The cutting deck of a mower hangs on four cranks. Each crank swings about this pin, which is held in the side of the frame.

Measured inward from the frame's outer face:
- 0 to 4 mm is the side plate and 4 to 44 mm a tube with 2 mm walls, both with 16.25 mm holes.
- 44.5 to 80.5 mm is the crank's hub over its two flanged plastic bushes, 16 mm bore.
- Outside the frame, a track runs 17 mm from the plate and covers the two rear pins.

The pin goes in from the outside and must be removable for new bushes. It carries up to 1.7 kN at the hub's middle while the crank swings slowly through about 96 degrees. Grass, water and dust get at it. We need 1,200 a year.

The crank hangs on the free end of the pin, so bending decides. From the hub's middle to the tube's inner wall is 19.5 mm, and 1,700 N × 19.5 = 33 N m. A 15.95 mm pin has a section modulus of 398 mm³, which gives 83 MPa. C45 has ample reserve for knocks, and 15.95 runs freely in the 16 mm bushes.

A plain head, 24 mm across and 3 mm high, stops the pin at the frame's outer face. It leaves 14 mm to the track. At the other end sits a groove for a standard 16 mm circlip, 15.2 mm in diameter and 1.1 wide. It starts 81 mm from under the head, so the hub keeps 0.5 mm of play beneath the clip. Beyond the groove 2.5 mm of pin remains, with a chamfer to find the bushes.

Head, shank and groove are turned from bar, then zinc plated. With its clip off, a front pin draws out; for a rear one the track has to come off too.

CAD program (CadQuery, mm):

```python
"""Pivot pin."""

import cadquery as cq

BODY_HALF = 300
PLATE_T = 4
INNER_HALF = BODY_HALF - PLATE_T
TUBE_W = 40
CRANK_HUB_L = 34
BUSH_FLANGE, END_PLAY = 1, 0.5  # play between welded parts, and under the pins' circlips
CRANK_HUB_OUT = INNER_HALF - TUBE_W - BUSH_FLANGE - END_PLAY
CLIP_GROOVE = 1.1
PIN_TAIL = 2.5
PIVOT_PIN = (15.95, 24, 3, BODY_HALF - CRANK_HUB_OUT + CRANK_HUB_L + BUSH_FLANGE + END_PLAY, 15.2, 1)


def lathe_section(profile):
    """A turned piece's half section from corners (diameter, z)."""
    return cq.Workplane("XZ").polyline([(d / 2, z) for d, z in profile]).close()


def pin_profile(d, head, head_h, grip, groove, edge=0):
    """From under the head, at z = 0, to the tip; edge is the head's chamfer."""
    tip, crown = grip + CLIP_GROOVE + PIN_TAIL, [(head - 2 * edge, -head_h), (head, edge - head_h)] if edge else [(head, -head_h)]
    return [(0, -head_h), *crown, (head, 0), (d, 0), (d, grip), (groove, grip), (groove, grip + CLIP_GROOVE), (d, grip + CLIP_GROOVE), (d, tip - 0.8), (d - 1.6, tip), (0, tip)]


sizes = PIVOT_PIN

result = lathe_section(pin_profile(*sizes)).revolve(360, (0, 0, 0), (0, 1, 0))
```
